A crawler's hull is closed from above by this piece, which also carries the deck. Datum: the middle of the axles, x forward, y left, z up; mm.

- Hull: outside x ±183, y ±57.5, front corner radius 8; opening x ±173, y ±47, corner radius 11. On its rim at z 57 lies a 2 mm cord in a rebate 2.45 wide, open toward the opening.
- Hull threads M4, as (x,y): (174,±50), (−174,±52.5), (−96,±52.5), (−6,±52.5), (84,±52.5). The deck covers all but the first pair, and shares the others.
- Deck: stands on z 63, x −183 to 120; 4 mm dowels at (−130,42), (10,−42). Its leads and plugs pass down within x 86 to 108, y ±22. Its plugs point forward at y 0, ±30. A 2 mm cord in its underside seals on the lid's top round the leads' way down, within x 81.9 to 112.1, y ±44.1.
- Two M14 x 1 sockets at (−158,±15).
- Lift actuator: swings down to z 59 within x −80 to 76, y ±34. Water must run off from under it.
- Tray edges inside reach z 51.5.
- Up to 0.7 bar inside; 40 a year.

The lid must be flat enough to seal and yet make room for the actuator. I mill it from 6061-T6 plate, sealing side first, and hard-anodise it.

The plate is 6 mm thick. A spigot 3 mm deep, 0.15 mm smaller than the opening all round, forms the inner wall that the cord needs and clears the tray by 2.5 mm. The actuator would strike a flat top at z 63, so a well goes down to z 57, where only the spigot's 3 mm remain. At 0.7 bar this 70 mm wide floor sees about 0.07 × 70² / (2 × 3²) = 19 MPa.

Two slots, 12 mm wide, drain the well to the left under the deck. Their floor is at z 59, so 2 mm of water stays.

The pressure lifts the lid with 0.07 × 346 × 94 = 2.3 kN, or 230 N for each of the ten screws. The front pair is countersunk. Three flutes, 1.5 mm deep, run under the deck's plugs.

The model, in build123d:

```python
"""Lid."""

import math
from build123d import *

CLEAR = {2.5: 2.9, 3: 3.4, 4: 4.5, 5: 5.5, 6: 6.6, 8: 8.5}
LEAD_IN, DRILL_POINT, SINK = 0.5, 140, 2.24
PRESS = 0.02


def both(spots):
    """Each spot, and its mirror image in the second coordinate."""
    return [(u, s * v) for u, v in spots for s in (-1, 1)]


def box(u0, u1, v0, v1, r=0):
    return [(u0, v0, r), (u1, v0, r), (u1, v1, r), (u0, v1, r)]


def whole(half):
    """A symmetric outline from its half on the plus side of the second coordinate."""
    return [*half, *[(p[0], -p[1], *p[2:]) for p in reversed(half)]]


HULL_X = 183
HULL_Y = 57.5
HULL_TOP = 57
HULL_NOSE_R = 8
BAY_X = 173
BAY_Y = 47
BAY_R = 11
HULL_PLAN = whole([(-HULL_X, HULL_Y), (HULL_X, HULL_Y, HULL_NOSE_R)])
BAY = box(-BAY_X, BAY_X, -BAY_Y, BAY_Y, BAY_R)
LID_TOP, SPIGOT, SPIGOT_PLAY, WELL_FLOOR = 63, 3, 0.15, 57
LID_SCREWS = both([(174, 50)])
DECK_SCREWS = both([(-174, 52.5), (-96, 52.5), (-6, 52.5), (84, 52.5)])
TROUGH_X, TROUGH_Y, TROUGH_R = (-84, 77), 35, 5.5
TROUGH = box(*TROUGH_X, -TROUGH_Y, TROUGH_Y, TROUGH_R)
DRAINS, DRAIN_FLOOR = [box(x - 6, x + 6, TROUGH_Y - 1, HULL_Y + 1) for x in (-72, 60)], 59  # from both ends of the well out to the left, under the deck
DECK_DOWELS = [(-130, 42), (10, -42)]
DOWEL_D = 4
DOWEL_DEEP = 6
LID_SOCKETS = both([(-158, 15)])
LID_WINDOW = box(86, 108, -22, 22, TROUGH_R)
SOCKETS = [(y, 76.5) for y in (-30, 0, 30)]
FLUTE_X, FLUTE_R, FLUTE_DEEP = 126, 10, 1.5


def outline(corners, grow=0):
    """A closed sketch through corners (u, v) or (u, v, radius), grown or shrunk all round."""
    with BuildSketch() as sketch:
        area = sum(a[0] * b[1] - a[1] * b[0] for a, b in zip(corners, [*corners[1:], corners[0]]))
        Polygon(*[c[:2] for c in (corners if area > 0 else corners[::-1])], align=None)
        for u, v, r in (c for c in corners if len(c) > 2 and c[2]):
            fillet(sketch.vertices().sort_by_distance((u, v, 0))[0], r)
        if grow:
            offset(amount=grow)
    return sketch.sketch


def disc(d, at=(0, 0)):
    with BuildSketch() as sketch, Locations(at):
        Circle(d / 2)
    return sketch.sketch


def pad(axis, sketch, start, end, mode=Mode.ADD):
    """Extrudes a sketch along an axis; it is drawn in the other two, in the order x, y, z."""
    plane = {"X": Plane.YZ.offset(min(start, end)), "Y": Plane.XZ.offset(-max(start, end)), "Z": Plane.XY.offset(min(start, end))}[axis]
    return extrude((outline(sketch) if isinstance(sketch, list) else sketch).moved(plane.location), abs(end - start), dir=plane.z_dir, mode=mode)


def pocket(axis, sketch, start, end):
    pad(axis, sketch, start, end, Mode.SUBTRACT)


def on(face, level, spots):
    """Places on the face that looks toward "+X", "-Y" and so on, with z pointing out of it."""
    k, sign = "XYZ".index(face[1]), int(face[0] + "1")
    return [Plane((*s[:k], level, *s[k:]), x_dir=(k > 0, k == 0, 0), z_dir=[sign * (i == k) for i in range(3)]).location for s in spots]


def hole(places, wall):
    """Cuts a round hole at each place; its wall is a row of (diameter, depth)."""
    points = [(0, 0, -wall[0][1]), *[(d / 2, 0, -z) for d, z in wall if d], (0, 0, -wall[-1][1])]
    cutter = Solid.revolve(Face(Wire.make_polygon(points)), 360, Axis.Z)
    add([cutter.moved(p) for p in places], mode=Mode.SUBTRACT)


def point(d, depth, angle=DRILL_POINT):
    return [(d, depth), (0, depth + d / 2 / math.tan(math.radians(angle / 2)))]


def drilled(places, d, depth, blind=False):
    hole(places, [(d, 0), *(point(d, depth) if blind else [(d, depth)])])


def countersunk(places, size, depth):
    hole(places, [(SINK * size, 0), (CLEAR[size], (SINK * size - CLEAR[size]) / 2), (CLEAR[size], depth)])


with BuildPart() as lid:
    pad("Z", HULL_PLAN, HULL_TOP, LID_TOP)
    chamfer(lid.edges().group_by(Axis.Z)[-1], 1)
    pad("Z", outline(BAY, -SPIGOT_PLAY), HULL_TOP - SPIGOT, HULL_TOP)
    chamfer(lid.edges().group_by(Axis.Z)[0], LEAD_IN)
    pocket("Z", TROUGH, WELL_FLOOR, LID_TOP)  # room for the actuator when the arm is down
    for drain in DRAINS:
        pocket("Z", drain, DRAIN_FLOOR, LID_TOP)
    drilled(on("+Z", LID_TOP, DECK_DOWELS), DOWEL_D - PRESS, DOWEL_DEEP, blind=True)
    countersunk(on("+Z", LID_TOP, LID_SCREWS), 4, LID_TOP - HULL_TOP)
    drilled(on("+Z", LID_TOP, DECK_SCREWS), CLEAR[4], LID_TOP - HULL_TOP)
    drilled(on("+Z", LID_TOP, LID_SOCKETS), 14, LID_TOP - HULL_TOP + SPIGOT)  # M14 x 1
    pocket("Z", LID_WINDOW, HULL_TOP - SPIGOT, LID_TOP)  # passes the deck's leads with their plugs
    for y, _ in SOCKETS:  # a flute under each plug
        pocket("X", disc(2 * FLUTE_R, (y, LID_TOP - FLUTE_DEEP + FLUTE_R)), FLUTE_X, HULL_X)
        with Locations(Pos(FLUTE_X, y, LID_TOP - FLUTE_DEEP + FLUTE_R) * Rot(0, 90, 0) * Rot(0, 0, 180)):
            Sphere(FLUTE_R, arc_size2=0, align=None, mode=Mode.SUBTRACT)

result = lid.part
```
